This is the lid of a benchtop laboratory machine that stands under a shelf. It closes the casing over the drive and reaches forward to the screen's surround. Datum: level of the two ledges that carry it, at the middle of the column's front face; y to the rear.
- Ledges: 170 mm wide, at y = 0 to 22 and y = 149 to 171, with M4 threads at x = ±70, y = 13 and 158.
- Screen surround: rear edge at y = -143, 310 mm wide, upper corners rounded to 25 mm, top at z = 1.5.
- Side panels: outer faces 310 mm apart, upper edges at z = -47.
- Back panel: outer face at y = 171.
- The outside should run on from these neighbours with narrow, even gaps.
- Someone may lean on the front edge with 50 N.
- Wiped with 70% ethanol, indoors.
- The machine runs on 230 V mains, and the lid is earthed through its four screws.
- Yearly need: 200.

The front edge overhangs its nearest ledge by 142.5 mm. A flat sheet would dip there by 50 x 142.5³ / (3 x 210,000 x 90.7) = 2.5 mm under a leaning hand, and show a step against the surround. Folding both sides down makes a channel, and its skirts stiffen the overhang, but mostly near the sides. Midway between them the sheet still dips by about 2 mm under the hand; the step shows there until the hand lifts and the sheet springs back.

The skirts are 47.5 mm high overall and end 1 mm above the side panels. The bends have an outer radius of 25 mm, so the surround's rounded corners run on along the casing. The cover is 310 mm wide and 313.5 mm deep. It stops 0.5 mm behind the surround and ends flush with the back panel's outer face.

Four 4.5 mm holes take M4 screws into the ledges from above, so the lid comes off without moving another panel.

Laser-cut and folded from 1.52 mm DC01 steel; powder coating keeps it from rusting. The coating is masked 9 mm across around each hole on the upper face, so that the screws' button heads, 7.6 mm across, sit wholly on bare steel and earth the lid. The narrow bare rim around each head is touched up with paint once the screws are tight. Two bends and four holes need no dedicated tool, which suits 200 a year.

The model, in OpenSCAD:

```openscad
// Top cover. Here z = 0 is its upper face, 1.52 mm above the ledges; TOP and TOP_SEAM are heights above the bench.

$fn = 96;
eps = 0.01;

CLEARANCE = 4.5;
SHEET = 1.52;
GAP = 0.5;
SIDE_X = 155;
BACK = 171;
TOP = 678;
TOP_R = 25;
TOP_SEAM = 630;
SEAM = -143;

skirt = TOP_SEAM + GAP - TOP;

// Section with two round upper corners and a flat lower edge
module outline(r, low) {
    x = SIDE_X - TOP_R;
    step = 360 / $fn;
    polygon([
        [x + r, low],
        for (a = [0 : step : 90]) [x + r * cos(a), -TOP_R + r * sin(a)],
        for (a = [90 : step : 180]) [-x + r * cos(a), -TOP_R + r * sin(a)],
        [-x - r, low]
    ]);
}

// Bent sheet
module folded() {
    translate([0, BACK, 0])
        rotate([90, 0, 0])
            linear_extrude(BACK - SEAM - GAP)
                difference() {
                    outline(TOP_R, skirt);
                    outline(TOP_R - SHEET, skirt - eps);
                }
}

module clearance_holes() {
    for (y = [13, BACK - 13], x = [-70, 70])
        translate([x, y, -SHEET - eps])
            cylinder(d = CLEARANCE, h = SHEET + 2 * eps);
}

difference() {
    folded();
    clearance_holes();
}
```
